The last gear before a servo's output carries heavy tooth loads for its size. It turns on a fixed 1.2 mm pin, with thrust faces at z = 0 and z = 6.25.

A nine-tooth pinion of module 0.2, tip radius 1.16 mm, drives it from 3.2 mm away and ends at z = 2.6. It drives the output wheel: 24 teeth, module 0.3, tip radius 3.78 mm, 4.95 mm away, z = 3.05 to 6.05. Below that wheel the output has a 3.6 mm stem. Use 20 degrees pressure angle, pinions shifted out and wheels in by 0.4 module. Backlash is 0.008 mm at the input, off your wheel; free play at the output must stay small.

At stall this gear passes on 0.14 N m; its top speed is 480 rpm. We need 20,000 a year.

Sixty-one newtons act on the input teeth at stall (0.14 / 0.0023). The wheel therefore uses all the height the driving pinion offers, a 2.5 mm face from z = 0.1 to 2.6. The inward shift thins the wheel's teeth at the root and lowers their form factor to about 0.25. The root still sees about 490 MPa, so the gear is 16MnCr5, case-hardened.

The centre distances give 23 teeth on the wheel and nine on the pinion. Wheel and pinion are metal injection moulded together. The pinion's teeth run from the bottom face through the wheel up to z = 6.15, so no pressed joint has to pass 0.14 N m.

The wheel, 4.84 mm across, clears the output's stem by 0.7 mm and stays 0.45 mm under the output wheel.

The bore is reamed to 1.22 mm and leaves 0.48 mm of steel under the pinion's roots. Gears are picked by size at assembly, to run free with the least play.

The part in CadQuery (millimetres):

```python
"""Fourth gear, drawn at its height in the servo: the brief's z = 0 is z = 10.65 here."""

import math
import cadquery as cq

PIN_PLAY = 0.02
LEAD_IN = 0.1


class Stage:
    def __init__(self, module, pinion, wheel, z, face, backlash):
        self.module, self.pinion, self.wheel = module, pinion, wheel
        self.z, self.face, self.backlash = z, face, backlash


STAGES = [
    Stage(0.14, 10, 28, 18.2, 1.2, 0.03),
    Stage(0.14, 9, 36, 17.3, 0.65, 0.025),
    Stage(0.18, 9, 26, 9.1, 1.4, 0.01),
    Stage(0.2, 9, 23, 10.75, 2.5, 0.008),
    Stage(0.3, 9, 24, 13.7, 3.0, 0.012),
]
PRESSURE_ANGLE, SHIFT = 20, 0.4  # pinions shifted out, wheels in; the backlash comes off the wheels
PINION_ADDENDUM, TIP_ROOM, ROOT_ROUND = 0.9, 0.25, 0.55  # in modules: short enough for a tip land of 0.4, under the other gear's tips, least height of the round root
THICK_PIN_D = 1.2
THICK_BORE = THICK_PIN_D + PIN_PLAY
GEAR_TOP = 16.8


def polar(distance, angle):
    return distance * math.cos(math.radians(angle)), distance * math.sin(math.radians(angle))


def tip_r(stage, wheel):
    return stage.module * (stage.wheel / 2 + 1 - SHIFT if wheel else stage.pinion / 2 + PINION_ADDENDUM + SHIFT)


def centres(stage):
    return stage.module * (stage.pinion + stage.wheel) / 2


def bore(d, z0, z1):
    """A gear's bore, with a lead-in at each end."""
    r = d / 2
    return (
        cq.Workplane("XZ")
        .polyline([
            (0, z0),
            (r + LEAD_IN, z0),
            (r, z0 + LEAD_IN),
            (r, z1 - LEAD_IN),
            (r + LEAD_IN, z1),
            (0, z1),
        ])
        .close()
        .revolve(360, (0, 0, 0), (0, 1, 0))
    )


def gear_teeth(stage, wheel, z):
    """Involute outline of a stage's wheel or pinion at height z, with round roots and a tooth on +x."""
    m = stage.module
    count, shift, thinned = (stage.wheel, -SHIFT, stage.backlash) if wheel else (stage.pinion, SHIFT, 0)
    angle = math.radians(PRESSURE_ANGLE)
    base_r, top_r = m * count / 2 * math.cos(angle), tip_r(stage, wheel)
    root_r = centres(stage) - tip_r(stage, not wheel) - m * TIP_ROOM
    foot_r = max(base_r, root_r + m * ROOT_ROUND)
    flank = [foot_r + (top_r - foot_r) * f for f in (0, 0.05, 0.2, 0.45, 0.7, 1)]

    def involute(a):
        return math.tan(a) - a

    def half(r):
        return math.degrees(
            (math.pi / 2 + 2 * shift * math.tan(angle) - thinned / m) / count
            + involute(angle)
            - involute(math.acos(min(base_r / r, 1)))
        )

    step = 360 / count
    teeth = cq.Workplane("XY", origin=(0, 0, z))
    for k in range(count):
        mid = k * step
        teeth = (
            teeth.spline([polar(r, mid - half(r)) for r in flank])
            .threePointArc(polar(top_r, mid), polar(top_r, mid + half(top_r)))
            .spline([polar(r, mid + half(r)) for r in reversed(flank)])
            .threePointArc(polar(root_r, mid + step / 2), polar(foot_r, mid + step - half(foot_r)))
        )
    return teeth.close()


own = STAGES[3]
wheel = gear_teeth(own, True, own.z).extrude(own.face)
pinion = gear_teeth(STAGES[4], False, own.z).extrude(GEAR_TOP - own.z)

result = wheel.union(pinion).cut(bore(THICK_BORE, own.z, GEAR_TOP))
```
